We need a plate that carries two upright gearmotors on top of a robot's base plate, 60 a year. Take the middle of its underside as datum, x along the row.

The gearboxes stand at x = ±60 with their flange faces 35 above the datum. Each has a 60 g6 pilot 20 long, a 62 square flange with four M5 threads, 6 deep, on a 68 circle at 45°, and a 16 shaft. A coupling hub turns on each shaft, sweeping 49 and rising to z = 13. Each of its two clamp screws, turned to face +y, sits 13 to the shaft's +x side at z = 6, where a 4 mm hex key must reach it from outside.

The base plate has clearance holes for M8 bolts from below at (±70, −55) and (0, 50), and 6 mm dowels at (±100, 40), spacing ±0.06. It is open within 50 of (0, −30) and within 34 of each shaft. Each drive weighs 5.2 kg and gives up to 8 N m.

Two pilots must stand true to each other, so one 6061 plate takes both, with the bores cut in a single set-up. It is 230 × 125 × 35, milled and anodised.

Each pilot seat is 60 across and 20.5 deep, so the flange seats before the pilot bottoms. Below it a 52 bore clears the turning hub, which sweeps 49.

The gearbox flanges are tapped, so their screws come from below. The heads sink into counterbores 11 deep and stay clear of the base plate; an M5 × 30 then fills the flange's 6 mm of thread.

Through a 6 mm hole from the back edge, each coupling's screws are reached in turn, so a shaft can be released with the drives in place.

The M8 holes are threaded here, because the bolts come from below. One dowel hole is round and the other is a slot with 1 mm of travel each way, which absorbs the ±0.06.

A fourth M8 thread, at (0, 35), takes a jack screw that lifts the plate off its dowels. It stands 15 outside the edge of the base plate's opening, so the screw pushes on solid plate. At (0, −40) it would stand over the opening, 40 inside the edge, and the screw would push on nothing.

The part in CadQuery (millimetres):

```python
"""Adaptor plate."""

import math
import cadquery as cq

DRIVE_PITCH = 120
CLEARANCE = {3: 3.4, 4: 4.5, 5: 5.5, 6: 6.6, 8: 9, 10: 11}
DRILL_POINT = 140
LEAD = 0.5
DOWEL_DEPTH = 11
SLOT_TRAVEL, SLOT_PLAY = 1, 0.02  # a second dowel's slot points at the first dowel: its room each way along, and its play across
MOUTH = 0.3
COUNTERBORE = {4: 7.6, 5: 9.5, 6: 11}


def polar(r, angle):
    return r * math.cos(math.radians(angle)), r * math.sin(math.radians(angle))


def ring(r, count, start=0):
    return [polar(r, start + 360 * k / count) for k in range(count)]


DRIVE_SPOTS = [(-DRIVE_PITCH / 2, 0), (DRIVE_PITCH / 2, 0)]
ADAPTOR_L, ADAPTOR_W, ADAPTOR_T, ADAPTOR_R = 230, 125, 35, 20
ADAPTOR_BOLTS, ADAPTOR_JACK = [(-70, -55), (70, -55), (0, 50)], [(0, 35)]  # the jack screw pushes on the base plate, clear of its opening
ADAPTOR_DOWELS, ADAPTOR_BORE, SP_SCREW_SEAT = [(-100, 40), (100, 40)], 52, 11  # the gearboxes' screws go in from below
KEY_HOLE = 6  # a hex key reaches each shaft's clamp screws from the back
SP_PILOT = 60
SP_PILOT_L = 20
SP_SCREWS = ring(34, 4, 45)
UPPER_CROSS = -40
CLAMP_SCREW_X, CLAMP_SCREW_Z = 13, -46


def point_length(d):
    return d / 2 / math.tan(math.radians(DRILL_POINT / 2))


def drilled(d, depth):
    """A drilled hole up from z = 0, with its point."""
    return (
        cq.Workplane("XZ")
        .polyline([(0, 0), (d / 2, 0), (d / 2, depth), (0, depth + point_length(d))])
        .close()
        .revolve(360, (0, 0), (0, 1))
    )


def slotted(d, depth):
    """A dowel's slot up from z = 0, along x, with its lead-in."""
    width = d + SLOT_PLAY
    length = 2 * SLOT_TRAVEL + width
    mouth = cq.Workplane("XY").slot2D(length + 2 * MOUTH, width + 2 * MOUTH).extrude(MOUTH, taper=45)
    return cq.Workplane("XY").slot2D(length, width).extrude(depth).union(mouth)


ADAPTOR_SCREWS = [(cx + x, y) for cx, _ in DRIVE_SPOTS for x, y in SP_SCREWS]
KEY_HOLES = [(cx + CLAMP_SCREW_X, UPPER_CROSS - CLAMP_SCREW_Z) for cx, _ in DRIVE_SPOTS]

bottom = cq.Workplane("XY")
top = cq.Workplane("XY", origin=(0, 0, ADAPTOR_T))
back = cq.Workplane("XZ", origin=(0, ADAPTOR_W / 2, 0))

adaptor = (
    cq.Workplane("XY")
    .box(ADAPTOR_L, ADAPTOR_W, ADAPTOR_T, centered=(True, True, False))
    .edges("|Z")
    .fillet(ADAPTOR_R)
    # takes the gearbox's 60 g6 pilot
    .copyWorkplane(top)
    .pushPoints(DRIVE_SPOTS)
    .circle(SP_PILOT / 2)
    .cutBlind(-(SP_PILOT_L + 0.5))
    .copyWorkplane(bottom)
    .pushPoints(DRIVE_SPOTS)
    .circle(ADAPTOR_BORE / 2)
    .cutBlind(ADAPTOR_T)
)

# lead-ins of the pilots and the bores, the widest circles on their faces
adaptor = adaptor.faces(">Z").edges(cq.selectors.RadiusNthSelector(-1)).chamfer(LEAD)
adaptor = adaptor.faces("<Z").edges(cq.selectors.RadiusNthSelector(-1)).chamfer(LEAD)

adaptor = (
    adaptor.copyWorkplane(bottom)
    .pushPoints(ADAPTOR_SCREWS)
    .circle(CLEARANCE[5] / 2)
    .cutBlind(ADAPTOR_T)
    .copyWorkplane(bottom)
    .pushPoints(ADAPTOR_SCREWS)
    .circle(COUNTERBORE[5] / 2)
    .cutBlind(SP_SCREW_SEAT)
    .cut(drilled(6, DOWEL_DEPTH).translate((*ADAPTOR_DOWELS[0], 0)))
    .cut(slotted(6, DOWEL_DEPTH).translate((*ADAPTOR_DOWELS[1], 0)))
    .copyWorkplane(bottom)
    .pushPoints(ADAPTOR_BOLTS + ADAPTOR_JACK)
    .circle(8 / 2)
    .cutBlind(ADAPTOR_T)
    .cut(back.pushPoints(KEY_HOLES).circle(KEY_HOLE / 2).extrude(ADAPTOR_W / 2))
)

result = adaptor
```
